This is the rear half of a toy's hand remote. Datum: the middle of the outline, y toward the top edge, z up from the back face; mm.

The front half meets it at z 13, with an outline of about 103 x 63. It brings four posts, 4.6 across, to z 10 at x ±39, y 16 and -21, each with a 1.8 hole. The circuit board's underside lies at z 14.2, and thumbs press on it near x ±24.

Two AAA cells (10.5 x 44.5) lie side by side and opposed, centred on y 7.8. Contact plates 0.4 thick stand at their ends, with 0.6 pips at each plus. At the +x end one plate joins the two cells; at the -x end each cell has its own, whose tag, 2 wide, goes through the bay's floor and is folded outward for its lead. A reversed cell must not connect. The door is 51 x 25 x 1.2, with a screwed ear at x -33 and a tab opposite. Its 2.3 x 11 screw is captive: a washer 4.5 across rides on a plain neck 6.2 long, and the thread needs room behind the ear when it is backed out.

Two side keys, 14 x 4.4 with flanges 16.4 long, look out of the top edge at x ±30.6, z 10.2, turned 6.2 degrees outward. They are fitted before the halves close.

Plan for 100,000 a year.

One ABS moulding with a 1.4 mm wall does all of this. The battery bay, 48.4 x 22 mm and 11.9 deep, is formed from outside by the cavity, so it is closed toward the electronics except at the contacts and the door's tab.

Ribs before the contact plates make the grooves that hold them. At each plus they leave a gap 4.2 mm wide and stand 0.5 mm proud of the pip. A cell's narrow plus end passes through; its flat end does not.

Two ribs on the bay at x ±20 rise to z 14.2 and carry the board under the thumbs. The front's posts stand in sockets that locate the halves, and 2.3 mm screws come from the back in deep counterbores.

The notches for the side keys are open toward the seam, so the keys drop in from above. Two ribs behind each key hold it until the case is shut, and later stop a hard push.

The scoop for a finger nail at the door's ear goes to z 4.4, 1 mm past the ear's inner face at z 3.4. If it ended at z 3.2, it would stop 0.2 mm short of that face, and a nail couldn't get under it. The boss round the scoop rises to z 5.8, which keeps the wall over it at 1.4 mm.

The model, in CadQuery:

```python
"""Remote back."""

import math
import cadquery as cq

WALL = 0.9  # of a rib, unless another thickness is given
DRAFT = 1
ROOT_R = WALL / 2
RUN_OUT = 0.02
SHUT_OFF = 4  # the lean of a window's edge where the halves of a mould shut on each other
RUN = 0.2
LEAD_IN = 0.35
REMOTE = [(0, 31), (22, 30.4), (44, 28), (49.4, 6), (52.4, -31.4), (32.5, -31.8), (18, -16)]
REMOTE_CORNERS = (300, 120, 7, 90, 9, 6, 5)  # radii
REMOTE_WALL = 1.4
REMOTE_SEAM = 13
REMOTE_EDGE = 3
REMOTE_DRAFT = 1.5
REMOTE_SCREW, REMOTE_PILOT, REMOTE_BOSS = 2.3, 1.8, 4.6
REMOTE_SCREWS = [(x, y) for x in (39, -39) for y in (16, -21)]
TRIM_X, TRIM_Y, TRIM_Z, TRIM_TURN, TRIM_SIZE = 30.6, 27.8, 10.2, 6.2, (14, 4.4)
BAY_Y, BAY_SIZE, BAY_DEEP, DOOR_SIZE, DOOR_THICK, DOOR_SCREW_X = 7.8, (48.4, 22), 11.9, (51, 25), 1.2, -33
REMOTE_BOARD_Z = 14.2
KEY_FLANGE = 1
KEY_PLAY = 0.3
TRIM_STOP = (7, 0.45)  # two ribs stop a trim button: from its middle, and after this travel
GUIDE_GAPS, GUIDE_FACES, GUIDE_LOW = {"+": 4.2, "-": 7.2}, (0.6, 1.5), 3.4  # the ribs before a contact: apart, from the end wall, and their free end
DOOR_CORNER, DOOR_SCREW, DOOR_WASHER = 1.5, (11, 1.6, 6.2), (4.5, 1.7, 0.3)  # the captive screw's length, neck and neck's length; its washer


def both(half):
    """A whole outline from its half on +x."""
    return [*half, *[(-p[0], *p[1:]) for p in reversed(half) if p[0]]]


def inset(outline, by):
    """The outline moved inward."""
    turn = math.copysign(1, sum(a[0] * b[1] - b[0] * a[1] for a, b in zip(outline, outline[1:] + outline[:1])))
    moved = []
    for a, b, c in zip(outline[-1:] + outline[:-1], outline, outline[1:] + outline[:1]):
        u, v = (cq.Vector(q[0] - p[0], q[1] - p[1]).normalized() for p, q in ((a, b), (b, c)))
        reach = turn * by / max(1 + u.dot(v), 0.3)
        moved.append((b[0] - (u.y + v.y) * reach, b[1] + (u.x + v.x) * reach))
    return moved


def ruled(*rings):
    """A solid through rings of corners."""
    return cq.Workplane(obj=cq.Solid.makeLoft([cq.Wire.makePolygon(ring, close=True) for ring in rings], True))


def prism(outline, z0, z1, draft=0):
    """The outline at z0, drawn in by the draft on its way to z1."""
    far = inset(outline, abs(z1 - z0) * math.tan(math.radians(draft)))
    return ruled([(x, y, z0) for x, y in outline], [(x, y, z1) for x, y in far])


def peg(d, z0, z1, at=(0, 0), draft=DRAFT):
    """A round boss or hole, d across at z0, that narrows toward z1."""
    start, way, long = cq.Vector(*at, z0), cq.Vector(0, 0, z1 - z0), abs(z1 - z0)
    if not draft:
        return cq.Workplane(obj=cq.Solid.makeCylinder(d / 2, long, start, way))
    return cq.Workplane(obj=cq.Solid.makeCone(d / 2, d / 2 - long * math.tan(math.radians(draft)), long, start, way))


def oblong(x0, x1, y0, y1):
    return [(x0, y0), (x1, y0), (x1, y1), (x0, y1)]


def strip(a, b, width):
    """The outline of a rib or slot from a to b."""
    side = cq.Vector(a[1] - b[1], b[0] - a[0]).normalized() * (width / 2)
    return [(p[0] + k * side.x, p[1] + k * side.y) for p, k in ((a, -1), (b, -1), (b, 1), (a, 1))]


def block(x0, x1, y0, y1, z0, z1):
    return cq.Workplane(origin=(x0, y0, z0)).box(x1 - x0, y1 - y0, z1 - z0, centered=False)


def rib(a, b, z0, z1, thick=WALL):
    """A drafted rib from a to b that is thick at its free edge z1."""
    return prism(inset(strip(a, b, thick), -abs(z1 - z0) * math.tan(math.radians(0.6))), z0, z1, 0.6)


def post(d, z0, z1, at=(0, 0)):
    """A drafted boss that is d across at its free end z1."""
    return peg(d + 2 * abs(z1 - z0) * math.tan(math.radians(DRAFT)), z0, z1, at)


def pilot(z0, z1, at, d, draft=0.6):
    """A screw's pilot hole from its mouth z0, with a lead-in; it is d across half way down."""
    long = z1 - z0
    lean = long / 2 * math.tan(math.radians(draft))
    profile = [(0, -0.1), (d / 2 + LEAD_IN, -0.1), (d / 2 + lean, 0.25), (d / 2 - lean, long), (0, long)]
    return cq.Workplane("XZ", origin=(*at, z0)).polyline(profile).close().revolve(360, (0, 0), (0, 1))


def rooted(solid, z, radius=ROOT_R, way=1):
    """A rib or boss with a fillet round its root on a level floor at z; way is -1 if it hangs there."""
    box, sunk = solid.val().BoundingBox(), z - way * RUN_OUT
    wall = block(box.xmin - 2, box.xmax + 2, box.ymin - 2, box.ymax + 2, *sorted((sunk, sunk - way * 20)))
    root = cq.selectors.BoxSelector((box.xmin - 1, box.ymin - 1, sunk - 0.005), (box.xmax + 1, box.ymax + 1, sunk + 0.005))
    return solid.union(wall).edges(root).fillet(radius).cut(wall)


TRIM_KEYS = {"trim left": -1, "trim right": 1}
CELL_YS = (BAY_Y + BAY_SIZE[1] / 4, BAY_Y - BAY_SIZE[1] / 4)
EAR_DEEP, EAR_WIDE, SCOOP_D = 2.2, 7.4, 4.6
WASHER_SEAT = EAR_DEEP + DOOR_SCREW[2] - 0.2  # the floor of the pocket into which the door screw's thread backs out


def remote_outline(by, z):
    """The remote's rounded outline at z, moved inward."""
    corners = both([(*p, radius) for p, radius in zip(REMOTE, REMOTE_CORNERS)])[::-1]
    points = [cq.Vector(x, y, z) for x, y in inset([c[:2] for c in corners], by)]
    arcs = []
    for a, b, c, corner in zip(points[-1:] + points[:-1], points, points[1:] + points[:1], corners):
        u, v = (b - a).normalized(), (c - b).normalized()
        turn = u.cross(v).z
        reach = (corner[2] - math.copysign(by, turn)) * abs(turn) / (1 + u.dot(v))
        arcs.append(cq.Edge.makeTangentArc(b - u * reach, u, b + v * reach))
    edges = []
    for arc, after in zip(arcs, arcs[1:] + arcs[:1]):
        edges += [arc, cq.Edge.makeLine(arc.endPoint(), after.startPoint())]
    return cq.Wire.assembleEdges(edges)


def remote_body(depth=0):
    """The back half of the remote from its face to the seam; with depth, the room inside it."""
    lean = (REMOTE_SEAM - depth) * math.tan(math.radians(REMOTE_DRAFT))
    body = cq.Solid.makeLoft([remote_outline(depth + lean, depth), remote_outline(depth, REMOTE_SEAM)], True)
    return cq.Workplane(obj=body).faces("<Z").edges().fillet(REMOTE_EDGE - depth)


def trim_plane(side):
    """A trim button's place: z points out through the top edge, from the wall's inner face."""
    turn = math.radians(side * TRIM_TURN)
    return cq.Plane((side * TRIM_X, TRIM_Y, TRIM_Z), (-math.cos(turn), math.sin(turn), 0), (math.sin(turn), math.cos(turn), 0))


def bay_outline(size, grow):
    return oblong(-size[0] / 2 - grow, size[0] / 2 + grow, BAY_Y - size[1] / 2 - grow, BAY_Y + size[1] / 2 + grow)


def door_ear(grow, z0, z1):
    """The recess for the door's screwed ear."""
    end, r = -DOOR_SIZE[0] / 2 + 0.2, EAR_WIDE / 2 + grow
    return (
        cq.Workplane(origin=(0, 0, z0))
        .moveTo(end, BAY_Y + r)
        .lineTo(DOOR_SCREW_X, BAY_Y + r)
        .threePointArc((DOOR_SCREW_X - r, BAY_Y), (DOOR_SCREW_X, BAY_Y - r))
        .lineTo(end, BAY_Y - r)
        .close()
        .extrude(z1 - z0)
    )


def trim_notch(side):
    """The notch for a trim button; its sides and its outer end lean, as the mould's halves shut there."""
    half, sill, lean = TRIM_SIZE[0] / 2 + 0.1, -TRIM_SIZE[1] / 2 - 0.2, math.tan(math.radians(SHUT_OFF))
    plane = trim_plane(side)

    def ring(rise):
        outline = oblong(-half - rise * lean, half + rise * lean, -1, 3 + rise * lean)
        return [plane.toWorldCoords((u, sill + rise, w)) for u, w in outline]

    return ruled(ring(0), ring(TRIM_SIZE[1] + 1))


def trim_stops(side):
    """Two ribs behind a trim button's flange: they seat it before the halves close, and take the finger's force off its switch."""
    (u, travel), plane = TRIM_STOP, trim_plane(side)
    stops = []
    for k in (1, -1):
        ends = [plane.toWorldCoords((k * u, 0, w)).toTuple()[:2]
                for w in (-KEY_PLAY - KEY_FLANGE - travel, -8.6 if k == side else -9.8)]
        stops.append(rib(*ends, REMOTE_WALL - 0.2, TRIM_Z + 1.8, 1))
    return stops


def contact_guides():
    """Ribs before each contact plate hold it in a groove; at a plus they stand 0.5 proud of its pip, so that a reversed cell can't touch it."""
    (near, far), end, half = GUIDE_FACES, BAY_SIZE[0] / 2, BAY_SIZE[1] / 2
    guides = []
    for side, (upper, lower) in ((1, "+-"), (-1, "-+")):
        a, b = GUIDE_GAPS[upper] / 2, GUIDE_GAPS[lower] / 2
        x = side * (end - (near + far) / 2)
        guides += [rib((x, y0), (x, y1), BAY_DEEP + 0.2, GUIDE_LOW, far - near)
                   for y0, y1 in ((CELL_YS[0] + a, BAY_Y + half + 0.4), (CELL_YS[1] + b, CELL_YS[0] - a), (BAY_Y - half - 0.4, CELL_YS[1] - b))]
    return guides


def tag_ways():
    """A slot in the bay's floor for each single contact's tag, and a sill on the end wall over which it is folded."""
    end = -BAY_SIZE[0] / 2
    return [block(end - REMOTE_WALL - 0.5, end + 1.2, y - 1.3, y + 1.3, BAY_DEEP, 15) for y in CELL_YS]


def door_outline(grow, z0, z1):
    return (
        cq.Workplane(origin=(0, BAY_Y, z0))
        .rect(DOOR_SIZE[0] + 2 * grow, DOOR_SIZE[1] + 2 * grow)
        .extrude(z1 - z0)
        .edges("|Z")
        .fillet(DOOR_CORNER + grow)
    )


w, long, screw = REMOTE_WALL, BAY_SIZE[0], (DOOR_SCREW_X, BAY_Y)
seat, free = REMOTE_SEAM - 3 - w, REMOTE_SCREW + 0.25
bay = prism(bay_outline(BAY_SIZE, 0), BAY_DEEP, -1, -0.5)
between = block(1 - long / 2, long / 2 - 1, -40, 40, -9, 20)  # the floor's corners are rounded up to the guides, and square behind them for the contacts
bay = bay.cut(bay.cut(bay.faces(">Z").edges("|X").fillet(w / 2)).intersect(between))
dividers = [rib((-long / 2 - 0.3, BAY_Y), (1 - long / 2, BAY_Y), BAY_DEEP + 0.2, GUIDE_LOW),
            rooted(rib((-long, BAY_Y), (long, BAY_Y), BAY_DEEP + 0.2, BAY_DEEP - 2.6), BAY_DEEP, way=-1).intersect(between)]
for divider in [*contact_guides(), *dividers]:
    bay = bay.cut(divider)
scoop = peg(SCOOP_D, -1, EAR_DEEP + DOOR_THICK + 1, (DOOR_SCREW_X - EAR_WIDE / 2, BAY_Y))  # for a finger nail under the door's ear

back = remote_body().cut(remote_body(w))
added = [
    rooted(prism(bay_outline(DOOR_SIZE, w), w - 0.2, DOOR_THICK + w), w, w / 2),
    rooted(prism(bay_outline(BAY_SIZE, w), w, BAY_DEEP + w - 0.1, 0.5), DOOR_THICK + w, w / 2),
    rooted(door_ear(w, w - 0.2, EAR_DEEP + DOOR_THICK + w), w, w / 2),
    rooted(post(SCOOP_D + 2 * w, w - 0.2, EAR_DEEP + DOOR_THICK + w + 1, (DOOR_SCREW_X - EAR_WIDE / 2, BAY_Y)), w, w / 2),
    rooted(post(DOOR_WASHER[0] + 2.8, 3, WASHER_SEAT + 1.2, screw), EAR_DEEP + DOOR_THICK + w, w / 2),
    rooted(post(REMOTE_BOSS, 3, EAR_DEEP + DOOR_SCREW[0], screw), WASHER_SEAT + 1.2, w / 2),
    *[rooted(post(REMOTE_BOSS + 2.4, w - 0.2, REMOTE_SEAM - 1.8, p), w, w / 2) for p in REMOTE_SCREWS],
    *[rooted(rib((x, BAY_Y - 9), (x, BAY_Y + 9), BAY_DEEP + 1, REMOTE_BOARD_Z), BAY_DEEP + w - 0.1) for x in (20, -20)],  # they bear the board under the thumbs
    *[rooted(stop, w) for side in TRIM_KEYS.values() for stop in trim_stops(side)],
]
for solid in added:
    back = back.union(solid)

removed = [
    bay,
    door_outline(0.15, -1, DOOR_THICK),
    door_ear(0.15, -1, EAR_DEEP + DOOR_THICK),
    scoop,
    post(DOOR_WASHER[0] + 0.4, 3, WASHER_SEAT, screw),
    pilot(WASHER_SEAT, REMOTE_BOARD_Z, screw, REMOTE_PILOT),
    # the door's tab
    prism(oblong(long / 2 - 0.5, long / 2 + 4.2, BAY_Y - 2.7, BAY_Y + 2.7), w, 20, -0.5),
    block(long / 2 - 0.5, DOOR_SIZE[0] / 2 + 0.15, BAY_Y - 2.7, BAY_Y + 2.7, 0, w),
    *tag_ways(),
]
for p in REMOTE_SCREWS:
    removed += [post(REMOTE_BOSS, -1, seat, p), peg(free, 0, 20, p, 0), post(REMOTE_BOSS + RUN, 14, REMOTE_SEAM - 3, p)]
for side in TRIM_KEYS.values():
    mark = cq.Workplane(origin=(side * 37.4, -4.3, -1))
    removed += [trim_notch(side), mark.circle(5.2).circle(4.2).extrude(1.3)]
    mark = cq.Workplane(origin=(side * 37.4, -4.3, -1))
    removed.append(mark.slot2D(3.4 + 3.6, 3.6, 90).extrude(1.3))
for solid in removed:
    back = back.cut(solid)

result = back
```
